In a 3D printer, this part fixes the front end of a guide shaft to a frame post and carries the idler of a drive belt, which it must also tighten.

Origin on the shaft's axis, in line with the post's slot; x toward the machine's middle, y to the rear, z up.
- Post: face at x = -15, 20 mm wide, slot for M4 nuts at y = 0.
- Shaft: 12 mm, along y, ending at y = -3. It must not slide or turn.
- Idler: on a ball bearing 8 mm in bore and 7 mm wide, centred at (21, 15, 23). Its rim, 33 mm across with a 20 mm opening round the bolt, begins at x = 16.5. It needs 1.5 mm of adjustment each way along y.
- Belt pull on the idler: up to 120 N toward +y. Shaft load: 25 N down.
- A door closes at y = -4.
- Air at 70 °C.
- 20 needed a year.

Shaft, post and idler meet in one printed ABS block of 31 × 29.6 × 63 mm, which keeps their distances without adjustment. Its front stays 0.4 mm off the door.

The shaft's bore is reamed to 12.05 mm, and a 1 mm slit runs down from it. Two M4 screws close the slit: the lower of the two that hold the block to the post, and one 19 mm further along, so the grip covers the bore's length.

An M8 bolt carries the idler. Its head is trapped in a hexagonal pocket behind 9.4 mm of plastic, and a slot lets it move 1.5 mm each way. An M3 set screw in a metal insert pushes against the bolt and takes the belt's pull, so the setting does not rely on friction. A recess 0.6 mm deep seats a steel washer, which spreads the bolt's clamping force across the slot. At the other end the bolt's head bears on bare ABS, so the nut is drawn up to 1.5 N·m only.

The belt pulls 36 mm from the post: 120 × 36 / 10 = 430 N, shared by two M4 screws.

CAD program (CadQuery, mm):

```python
"""Front left holder."""

import math

import cadquery as cq

SIDES = (-1, 1)
HEX_HEAD = {4: (7, 2.8), 8: (13, 5.3)}  # ISO 4017: across flats, height
NUT = {3: (5.5, 2.4), 4: (7, 3.2), 8: (13, 6.8)}  # ISO 4032: across flats, height
CLEAR = {3: 3.4, 4: 4.5, 5: 5.5, 8: 8.4}  # clearance holes
INSERT_L = {3: 4, 4: 6}  # heat-set inserts, in a hole of d + 1
BIG_WASHER_D, BIG_WASHER_T = 16, 1.6  # ISO 7089 M8
BEARING_W = 7
PROFILE = 20
OUTER = 300  # half the frame's width and depth
INNER, POST_AT = OUTER - PROFILE, OUTER - PROFILE / 2
SHAFT_HOLE = 12.05
Y_SHAFT_X = 265
Y_SHAFT_Z = 568
Y_BELT_X = 244
Y_BELT_Z = 591
Y_IDLER_Y = -275
HOLDER_X, HOLDER_Z, HOLDER_BACK, HOLDER_L, HOLDER_SCREWS = (-16, INNER - Y_SHAFT_X), (-17, 46), -3.6, 26, (-11.5, 39)
HOLDER_PINCH, HOLDER_PINCH_L = 19, 30  # the second screw across a front holder's slit
IDLER_BOLT_GRIP = 15  # from the head of an idler's bolt to the belt's middle
IDLER_TRAVEL, IDLER_JACK_X = 1.5, -11  # a set screw pushes a Y idler's bolt along its slot and tightens the belt


def across_x(x, y=0, z=0):
    """A workplane facing +x, its local axes along y and z."""
    return cq.Workplane("YZ", origin=(x, y, z))


def trap(x, y, z, flats, depth):
    """A pocket for a nut or a bolt's head, from its floor outward."""
    return across_x(x, y, z).polygon(6, (flats + 0.25) / math.cos(math.pi / 6)).extrude(depth)


BELT_SIDE = Y_BELT_X - Y_SHAFT_X  # the Y belt, from its shaft
BELT_RISE = Y_BELT_Z - Y_SHAFT_Z
IDLER_SPACER_T = 0.5  # it bears on the inner ring alone, and a sunk washer behind it spreads the bolt's pull over the holder
IDLER_WASHER_X = BELT_SIDE + BEARING_W / 2 + IDLER_SPACER_T + BIG_WASHER_T
PINCH_NUT_X = HOLDER_X[0] + HOLDER_PINCH_L - NUT[4][1] - 1

axle = POST_AT + Y_IDLER_Y
width = HOLDER_X[1] - HOLDER_X[0]
holder = (
    across_x(HOLDER_X[0], (HOLDER_BACK + HOLDER_L) / 2, sum(HOLDER_Z) / 2)
    .rect(HOLDER_L - HOLDER_BACK, HOLDER_Z[1] - HOLDER_Z[0])
    .extrude(width)
    .edges("|X")
    .fillet(2)
)

# the idler's bolt: its slot, the washer's recess and the head's pocket
way = across_x(HOLDER_X[0], axle, BELT_RISE).slot2D(2 * IDLER_TRAVEL + CLEAR[8], CLEAR[8]).extrude(width)
recess_d = BIG_WASHER_D + 0.6
recess = (
    across_x(HOLDER_X[0], axle, BELT_RISE)
    .slot2D(2 * IDLER_TRAVEL + recess_d, recess_d)
    .extrude(IDLER_WASHER_X - HOLDER_X[0])
)
holder = holder.cut(way).cut(recess)
for s in SIDES:
    holder = holder.cut(trap(BELT_SIDE + IDLER_BOLT_GRIP, axle + s * IDLER_TRAVEL, BELT_RISE, HEX_HEAD[8][0], 30))

# the jack's heat-set insert, with room for the screw's tip
jack = cq.Workplane("XZ", origin=(IDLER_JACK_X, HOLDER_L, BELT_RISE))
holder = holder.cut(jack.circle((3 + 1) / 2).extrude(INSERT_L[3]))
holder = holder.cut(jack.circle((3 + 0.3) / 2).extrude(INSERT_L[3] + 4))

# the sloped top corner
corner = (
    across_x(HOLDER_X[0])
    .polyline([(HOLDER_L - 14, HOLDER_Z[1]), (HOLDER_L, HOLDER_Z[1] - 12), (HOLDER_L, HOLDER_Z[1])])
    .close()
    .extrude(width)
)
holder = holder.cut(corner)
holder = holder.cut(trap(PINCH_NUT_X, HOLDER_PINCH, HOLDER_SCREWS[0], NUT[4][0], 10))

# the shaft's hole, with a chamfer at its mouth, and the slit below it
r, lead_in = SHAFT_HOLE / 2, 0.6
shaft = (
    cq.Workplane("XY")
    .polyline([(0, HOLDER_L), (r + lead_in, HOLDER_L), (r, HOLDER_L - lead_in), (r, HOLDER_L - 40), (0, HOLDER_L - 40)])
    .close()
    .revolve(360, (0, 0, 0), (0, 1, 0))
)
slit = cq.Workplane("XY").box(1, HOLDER_L - HOLDER_BACK, -HOLDER_Z[0], centered=(True, False, False)).translate(
    (0, HOLDER_BACK, HOLDER_Z[0])
)
holder = holder.cut(shaft).cut(slit)

screws = (
    across_x(HOLDER_X[0])
    .pushPoints([(HOLDER_PINCH, HOLDER_SCREWS[0])] + [(0, z) for z in HOLDER_SCREWS])
    .circle(CLEAR[4] / 2)
    .extrude(40)
)
holder = holder.cut(screws)

result = holder.mirror("YZ")
```
